A spring-loaded locking pin holds a bench seat at its height. We need the fixed housing that closes the spring in and guides the pin's stem. All heights are above the sleeve on which the pin's boss stands.

The boss is 26 across, with its top at 35 and an M20 x 1.5 thread 17 deep. The pin has a collar 16 across with its top at 11, then a 10 mm stem up to 49, where a hand knob is fixed. The spring is 13.6 across; it sits on the collar and needs 33 of length at rest. The knob must come to rest on your part at 49.

Pulling the knob lifts the pin by 10. Your part has to end that stroke, so that the spring is never crushed. It is fitted on site with a spanner, in a gym where hands are damp. Quantity: 800 a year.

At 800 a year this is a turned part. Hexagon bar 24 across flats gives the spanner its grip without milling, and free-cutting steel suits the threads and bores. Zinc plating guards against damp hands.

The hexagon stands on the boss from 35 to 49, and its top is the knob's rest. Below it, an M20 x 1.5 shank 14 long goes into the boss and ends at 21. That is 10 above the collar, and the 16 mm collar cannot enter the 14.2 bore, so the shank's end stops the pull.

The bore takes the 13.6 spring with 0.3 a side and runs up to 44, which gives the spring its 33 at rest and 23 when pulled. The 5 mm left above is bored 10.3 to guide the stem.

A relief 3 long and 17.8 across lets the thread run out under the hexagon, so that it seats flat. The wall there is still 1.8.

The part in OpenSCAD (millimetres):

```openscad
// Barrel.

$fn = 96;

BOSS_HEIGHT = 35;
COLLAR_TO = 11;
PULL = 10;
BARREL_THREAD = 20;
BARREL_PITCH = 1.5;
BARREL_HEX = 24;
BARREL_TOP = 49;
BARREL_BORE = 14.2;
SPRING_TOP = 44;
STEM_BORE = 10.3;
BARREL_RELIEF = 17.8;
BARREL_CHAMFER = 1.5;
CHAMFER = 1;
BARREL_END = COLLAR_TO + PULL;

eps = 0.01;


module hexagon(flats, height, corner) {
    corners = flats / cos(30);
    end = corners / 2 - corner;
    intersection() {
        cylinder(d = corners, h = height, $fn = 6);
        // 45 degree cones from both ends take off the corners
        rotate_extrude()
            polygon([
                [0, 0],
                [end, 0],
                [end + height / 2, height / 2],
                [end, height],
                [0, height],
            ]);
    }
}

// M20 x 1.5 with its relief; the plunger's collar stops on its end
module shank() {
    rotate_extrude()
        polygon([
            [0, BARREL_END],
            [BARREL_THREAD / 2 - CHAMFER, BARREL_END],
            [BARREL_THREAD / 2, BARREL_END + CHAMFER],
            [BARREL_THREAD / 2, BOSS_HEIGHT - 2 * BARREL_PITCH],
            [BARREL_RELIEF / 2, BOSS_HEIGHT - 2 * BARREL_PITCH],
            [BARREL_RELIEF / 2, BOSS_HEIGHT + eps],
            [0, BOSS_HEIGHT + eps],
        ]);
}

module barrel() {
    difference() {
        union() {
            translate([0, 0, BOSS_HEIGHT])
                hexagon(BARREL_HEX, BARREL_TOP - BOSS_HEIGHT, BARREL_CHAMFER);
            shank();
        }
        cylinder(d = BARREL_BORE, h = SPRING_TOP);
        cylinder(d = STEM_BORE, h = BARREL_TOP + eps);
    }
}

barrel();
```
